- A loading fork's mast tilts back from 0 to 90 degrees on two pivots, each pushed by a hydraulic cylinder. This part ties the mast to pivot and cylinder. A pair straddles each pivot support.
- Datum: pivot axis, mast upright, x rearward, z up.
- The mast's flat rear plate lies at x = -56 and runs from z = -500 to 400.
- Pins of 30 mm pass at (0, 0) and (240, -240). Each pin's head is kept from turning by an M8 screw 24 mm from its centre. A worn pin must be able to go in turned by half a turn.
- A fixed cover begins at x = 80, z = 48, and must be cleared at every tilt.
- A cylinder pushes with 56 kN at most, shared by two of these parts.
- Pins must run in line across the whole mast.
- Dirt and rain. 400 a year.

The part is a flat bracket between two pins and a plate, so it is cut by laser from 20 mm S355 and welded on by its 390 mm straight edge.

Each takes 28 kN. On a 30 mm pin that is 28,000 / (30 × 20) = 47 MPa. With the mast laid back the force runs along the mast's plate, 296 mm from it: 8.3 kN m on a root of 20 × 390 mm gives 16 MPa. The long edge is what keeps that low.

The eyes are bored after welding, in line with their mates, because weld pull would otherwise bind the pins. Each eye has an M8 thread on both sides, so a worn pin can be turned over.

Above the pivot the plate ends at z = 60. Its furthest corner then swings on 82 mm and passes the cover's edge, 93 mm away. Around the cylinder's pin 30 mm remains toward the rear, of which the M8 thread takes 8 and leaves 22 mm of metal.

The part in CadQuery (millimetres):

```python
"""Mast lug, drawn lying flat with the pivot axis through the origin: x runs rearward, y up the mast, and the thickness along z."""

import cadquery as cq

SIDES = (1, -1)
TILT_PIN = (240, 0, -240)
LUG_THICK = 20
PIN_D = 30
PIN_KEEPER = -24
MAST_X = (-184, -66)
MAST_BACK = 10

back, (x, _, z) = MAST_X[1] + MAST_BACK, TILT_PIN
LUG_EYES = [(0, 0), (x, z)]

lug = (
    cq.Workplane("XY")
    .polyline([(back, 60), (back, -330), (x + 45, z - 50), (x + 45, z + 25), (30, 60)])
    .close()
    .extrude(LUG_THICK)
    .edges("|Z and >X")
    .fillet(44)
    .edges(cq.selectors.NearestToPointSelector((30, 60, LUG_THICK / 2)))
    .fillet(50)
)
lug = (
    lug.faces(">Z")
    .workplane(origin=(0, 0, LUG_THICK))
    .pushPoints(LUG_EYES)
    .hole(PIN_D)
    .faces(">Z")
    .workplane(origin=(0, 0, LUG_THICK))
    .pushPoints([(u + PIN_KEEPER * s, v) for u, v in LUG_EYES for s in SIDES])
    .hole(8)
)

result = lug
```
